A hollow ceramic plunger must be clamped to the metal rod that drives it, from the water end, and its centre must be sealed there. The ceramic cannot carry a thread.

Measured from the plunger's front face:
- Plunger: 18 mm outside, 6.1 mm bore
- M6 thread in the brass rod: starts 47 mm behind the face, 16 mm deep
- Sealing ring 5.5 × 1.5 mm, 90 Shore A, round the stem at the face
- Free length in front at the end of the stroke: 7.5 mm, inside a 14 mm circle

The water pulses between feed pressure and 207 bar, 24 times a second, at up to 60 °C. On the return stroke this part pulls the plunger back against the friction of its packings. It must undo with an ordinary spanner or socket. Allow for 18,000 pieces a year.

Stainless 316 suits a part that stands in the pumped water. It is cold headed and its thread is rolled, which is quick at 18,000 a year and leaves no cut thread roots.

The stem reaches 60 mm behind the face, so 13 mm of M6 engages in the brass, over twice the diameter. Above the thread it is 5.9 mm across and passes the 6.1 mm bore freely.

Under the head a recess 10 mm across and 1.15 mm deep holds the ring and squeezes it by 23 %. The flange round it, 12.5 mm across, rests on the ceramic, so the clamping force goes through metal and not rubber.

Flange and 10 mm hexagon together are 6.2 mm high, within the 7.5 mm free.

The model, in FreeCAD:

```python
"""Plunger retainer."""

import math
import FreeCAD as App
import Part
from FreeCAD import Vector

RETAINER_L, RETAINER_FLANGE_D, RETAINER_FLANGE, RETAINER_AF, RETAINER_HEAD, RETAINER_THREAD = 60, 12.5, 3.2, 10, 6.2, 18
RETAINER_RECESS, RETAINER_SHANK_R = (10, 1.15), 2.95


def slope(degrees):
    return math.tan(math.radians(degrees))


def hexagon(af, z0, z1):
    """A hexagon head whose top corners are turned off."""
    r = af / 2 / math.cos(math.radians(30))
    corners = [Vector(r * math.cos(math.radians(a)), r * math.sin(math.radians(a)), z0) for a in range(0, 360, 60)]
    prism = Part.Face(Part.makePolygon(corners + corners[:1])).extrude(Vector(0, 0, z1 - z0))
    cone = Part.makeCone(af * 0.49 + (z1 - z0) / slope(30), af * 0.49, z1 - z0, Vector(0, 0, z0))
    return prism.common(cone)


(d, deep), flange, thread = RETAINER_RECESS, RETAINER_FLANGE_D / 2, RETAINER_THREAD - RETAINER_L
retainer = Part.makeCylinder(flange, RETAINER_FLANGE).cut(Part.makeCylinder(d / 2, deep))
retainer = retainer.multiFuse([
    Part.makeCylinder(RETAINER_SHANK_R, deep - thread, Vector(0, 0, thread)),
    Part.makeCylinder(3, RETAINER_THREAD, Vector(0, 0, -RETAINER_L)),
    hexagon(RETAINER_AF, RETAINER_FLANGE, RETAINER_HEAD),
]).removeSplitter()

result = retainer
Part.show(result)
```
